We need the iron core under the magnets of a small servo rotor, made as a stack of sheets 18 mm long, 18 sheets to a rotor and 1.8 million a year. The core is pressed on a shaft seat 9 mm in diameter. Ten magnets, flat underneath, 4.4 mm wide and 1.9 mm thick at the middle, are glued round it, and their outside must come to 18.8 mm about the shaft's axis. The core turns in step with the stator's field at up to 6,000 rpm and passes on 0.48 N m. All sheets of a core must line up, as each magnet lies along its full length.

The core turns with the field, so its flux is steady and eddy currents matter little. Plain DC01 in 1 mm sheet does the work of electrical steel here, with half as many press strokes as 0.5 mm sheet.

The outline is a regular ten-sided figure, 15 mm across flats: 18.8 less two magnets of 1.9 mm. Each flat is 4.9 mm long before its corners are rounded by 0.3 mm, so a 4.4 mm magnet has a full seat for its glue. The 8.96 mm bore gives 0.04 mm of press on the shaft. At a 4.5 mm radius the peak torque is 107 N, or about 6 N for each sheet.

Five half-sheared pegs, 1.2 mm in diameter and 0.5 high, lock the sheets in the progressive die with their flats in line. They lie on a 6 mm radius, midway between bore and flat, with 0.9 mm of iron on both sides. The core is then pressed on as one piece. With pegs on every sheet, each core would lock onto the next one in the die, and its end pegs would stand 0.5 mm beyond the 18 mm. So one sheet in 18, at the end where the pegs would stand out, has five 1.2 mm holes punched right through in place of its pegs and pits. The next sheet's pegs reach 0.5 mm into these holes, half the sheet's thickness, and hold it like the rest. The program builds each kind as a part of its own, and its result is the sheet with pegs, 17 to a core.

CAD program (FreeCAD, mm):

```python
"""Rotor laminations: the sheet with pegs, 17 to a core, and the end sheet with holes."""

import math

import FreeCAD as App
import Part
from FreeCAD import Vector

SLOT_CORNER = 0.3
CORE_PEGS = (5, 6, 1.2, 0.5)
PEG_GRIP = 0.02
CORE_SHEET = 1
CORE_BORE = 8.96
POLES = 10
CORE_FLATS = 15


def interlock(lamination, pegs, thickness, end=False):
    """Half-sheared pegs on a lamination: each stands in the pit of the next sheet; the end sheet has only holes, right through."""
    count, r, d, high = pegs
    for i in range(count):
        angle = math.radians(90 + i * 360 / count)
        x, y = r * math.cos(angle), r * math.sin(angle)
        if not end:
            peg = Part.makeCylinder((d + PEG_GRIP) / 2, high, Vector(x, y, thickness))
            lamination = lamination.fuse(peg)
        pit = Part.makeCylinder(d / 2, thickness if end else high, Vector(x, y, 0))
        lamination = lamination.cut(pit)
    return lamination.removeSplitter()


def make_lamination(end=False):
    radius = CORE_FLATS / 2 / math.cos(math.pi / POLES)
    corners = []
    for i in range(POLES):
        angle = 2 * math.pi * i / POLES
        corners.append(Vector(radius * math.cos(angle), radius * math.sin(angle), 0))
    outline = Part.makePolygon(corners + corners[:1])
    lamination = Part.Face(outline).extrude(Vector(0, 0, CORE_SHEET))
    upright = [e for e in lamination.Edges if e.BoundBox.ZLength > CORE_SHEET / 2]
    lamination = lamination.makeFillet(SLOT_CORNER, upright)
    lamination = lamination.cut(Part.makeCylinder(CORE_BORE / 2, CORE_SHEET))
    return interlock(lamination, CORE_PEGS, CORE_SHEET, end)


end_sheet = make_lamination(end=True)  # one in 18: it parts each core from the next in the die

result = make_lamination()  # the other 17
Part.show(result)
```
